The deck closes the top of a picking robot's frame against drips and carries its buttons. Datum: middle of the top face, x right as seen from the front, y rearward, mm.

- Frame, 710 long: M4 threads at x ±182, y ±76, ±228, ±260, ±346; also (±76, ±347), (±127, ±314).
- Arm base at (0, 315): M8 on a 116 circle at 30, 150, 225, 315°; 6 mm dowels at 0, 180°. A plate below carries it.
- Arm socket at (100, 315): 31.5 barrel, M3 at ±16.
- Battery opening: at least 280 x 450, but for the metal round the console's screws; the battery that lifts out is 202 x 260 over its feet. Hatch M4 at (±100, ±239.5); console M4 at (±142, −62), (±142, 110).
- 16 mm buttons with 20 mm nuts on the left edge, y −200, −165, −120, 130, facing a standing worker.
- Side covers lie on x ±222; M4 at z −41, y 0, ±210.
- Front panel's tongue needs a notch at y −355: 130 narrowing to 104, 8 deep.

20 a year.

One sheet has to shed water, reach down to the side covers and tilt the buttons toward a worker. I fold it from 3 mm 5052, which takes a bend radius equal to its thickness. At 20 a year laser and press brake need no tooling.

Each side has two 45° bends. The bevel between them is about 30 mm wide over its corners and 24.7 mm on the flat, enough for the buttons' 20 mm nuts, and the skirt below it ends at z −52, past the cover screws. The button holes end 4.3 mm from the bends, where folding can pull them oval, so the laser cuts 10 mm pilots and they are opened to 16.2 mm after folding.

The opening is 294 x 464. The console's screws would fall just inside its edge, so four round ears reach in to carry them. Between the ears the opening is only 264 wide, which still passes the 202 mm battery with 31 mm on each side. Hatch, console and covers screw into clinch nuts in 5.4 mm holes, since 3 mm of soft sheet holds a poor M4 thread.

The arm's load passes through the sheet as clamping only. Its dowels have 6.6 mm holes here, so the plate below locates the arm and the deck doesn't fight it.

The model, in CadQuery:

```python
"""Deck."""

import math
import cadquery as cq

FRAME_END = 355  # from the middle to each end of the frame
FRAME_IN, SIDE_T = 178, 8  # half the width between the side plates, and their thickness
FRAME_MID = FRAME_IN + SIDE_T / 2
DECK_Z, DECK_T = 345, 3
BODY_HALF, DECK_BEVEL, SKIRT_Z = 222, 21, 293
DECK_SCREWS = [(76, 347), (127, 314)]
DECK_CORNER_Y = 346
COVER_SCREW_Y, COVER_SCREW_Z = ((-160, 0, 160), (-210, 0, 210)), (128, 304)  # lower and upper row, and their heights above the floor; only the upper row is in the deck
BUTTON_HOLE, STOP_Y, START_Y, KEY_Y = 16.2, -120, -165, -200
RELEASE_Y = 130  # the arm's brake release, within reach of whoever holds the arm
BUTTON_Y = STOP_Y, START_Y, KEY_Y, RELEASE_Y
BAY = (294, 464)
HATCH_LAP = 15
CLINCH_HOLE = 5.4
HATCH_SCREWS = [(x, s * (BAY[1] + HATCH_LAP) / 2) for x in (-100, 100) for s in (-1, 1)]
PANEL_TONGUE = (130, 104, 8)
RAIL_L = 480
RAIL_SCREW_Y = (-228, -76, 76, 228)
RAIL_END_SCREW = 20
SCREEN_W = 310
CONSOLE_SCREWS = [(s * (SCREEN_W / 2 - 13), y) for s in (-1, 1) for y in (-62, 110)]
ARM_Y = 315
BASE_PCD = 116
BASE_BOLT_ANGLES = (30, 150, 225, 315)
BASE_WAY = 32
ARM_SOCKET_PITCH = 32
ARM_SOCKET_X = 100
CLEAR = {2: 2.4, 2.5: 2.9, 3: 3.4, 4: 4.5, 5: 5.5, 6: 6.6, 8: 9}
SIDES = (-1, 1)


def on_circle(pcd, angles):
    return [(pcd / 2 * math.cos(math.radians(a)), pcd / 2 * math.sin(math.radians(a))) for a in angles]


def mirrored(points):
    return [(s * x, y) for x, y in points for s in SIDES]


def hood(edge, radius):
    """A solid block under the right-hand edge line and its mirror image, with rounded bends."""
    return (
        cq.Workplane("XZ")
        .polyline([(-x, z) for x, z in edge[::-1]] + edge)
        .close()
        .extrude(FRAME_END, both=True)
        .edges("|Y and (not <Z)")
        .fillet(radius)
    )


EDGE_SCREW_Y = [*RAIL_SCREW_Y, *(s * y for s in SIDES for y in (RAIL_L / 2 + RAIL_END_SCREW, DECK_CORNER_Y))]
BASE_BOLTS, BASE_PINS = on_circle(BASE_PCD, BASE_BOLT_ANGLES), on_circle(BASE_PCD, (0, 180))
DECK_EDGE = [(BODY_HALF - DECK_BEVEL, 0), (BODY_HALF, -DECK_BEVEL), (BODY_HALF, SKIRT_Z - DECK_Z)]
BEND = DECK_T * math.tan(math.radians(22.5))  # how far the inner corners shift along the sheet
INNER_EDGE = [
    (BODY_HALF - DECK_BEVEL - BEND, -DECK_T),
    (BODY_HALF - DECK_T, -DECK_BEVEL - BEND),
    (BODY_HALF - DECK_T, SKIRT_Z - DECK_Z),
]

# bent sheet; every bend has an inside radius of DECK_T
deck = hood(DECK_EDGE, 2 * DECK_T).cut(hood(INNER_EDGE, DECK_T))

# screws into the frame
deck = (
    deck.copyWorkplane(cq.Workplane("XY"))
    .pushPoints(mirrored([(FRAME_MID, y) for y in EDGE_SCREW_Y] + [(x, s * y) for x, y in DECK_SCREWS for s in SIDES]))
    .circle(CLEAR[4] / 2)
    .cutBlind(-DECK_T)
)

# arm base
deck = (
    deck.copyWorkplane(cq.Workplane("XY", origin=(0, ARM_Y, 0)))
    .pushPoints(BASE_BOLTS)
    .circle(CLEAR[8] / 2)
    .cutBlind(-DECK_T)
    .pushPoints(BASE_PINS)
    .circle(CLEAR[6] / 2)
    .cutBlind(-DECK_T)
)

# arm socket
deck = (
    deck.copyWorkplane(cq.Workplane("XY", origin=(ARM_SOCKET_X, ARM_Y, 0)))
    .pushPoints([(0, 0)])
    .circle(BASE_WAY / 2)
    .cutBlind(-DECK_T)
    .rarray(ARM_SOCKET_PITCH, ARM_SOCKET_PITCH, 2, 2)
    .circle(CLEAR[3] / 2)
    .cutBlind(-DECK_T)
)

# bay, with ears for the console's screws
bay = (
    cq.Sketch()
    .rect(*BAY)
    .vertices()
    .fillet(8)
    .reset()
    .push(CONSOLE_SCREWS)
    .circle(10, mode="s")
)
deck = deck.cut(cq.Workplane("XY").placeSketch(bay).extrude(-DECK_T))

# notch for the panel's tongue
root, tip, length = PANEL_TONGUE
deck = deck.cut(
    cq.Workplane("XY", origin=(0, -FRAME_END, 0))
    .polyline([(root / 2, 0), (tip / 2, length), (-tip / 2, length), (-root / 2, 0)])
    .close()
    .extrude(-DECK_T)
)

# console and hatch screws
deck = (
    deck.copyWorkplane(cq.Workplane("XY"))
    .pushPoints(CONSOLE_SCREWS + HATCH_SCREWS)
    .circle(CLINCH_HOLE / 2)
    .cutBlind(-DECK_T)
)

# buttons on the bevel
on_bevel = cq.Plane(
    origin=(DECK_BEVEL / 2 - BODY_HALF, 0, -DECK_BEVEL / 2), xDir=(0, 1, 0), normal=(-1, 0, 1)
)
deck = deck.cut(
    cq.Workplane(on_bevel)
    .pushPoints([(y, 0) for y in BUTTON_Y])
    .circle(BUTTON_HOLE / 2)
    .extrude(-(DECK_T + 1))
)

# cover screws through both skirts
deck = deck.cut(
    cq.Workplane("YZ")
    .pushPoints([(y, COVER_SCREW_Z[1] - DECK_Z) for y in COVER_SCREW_Y[1]])
    .circle(CLINCH_HOLE / 2)
    .extrude(BODY_HALF + 1, both=True)
)

result = deck
```
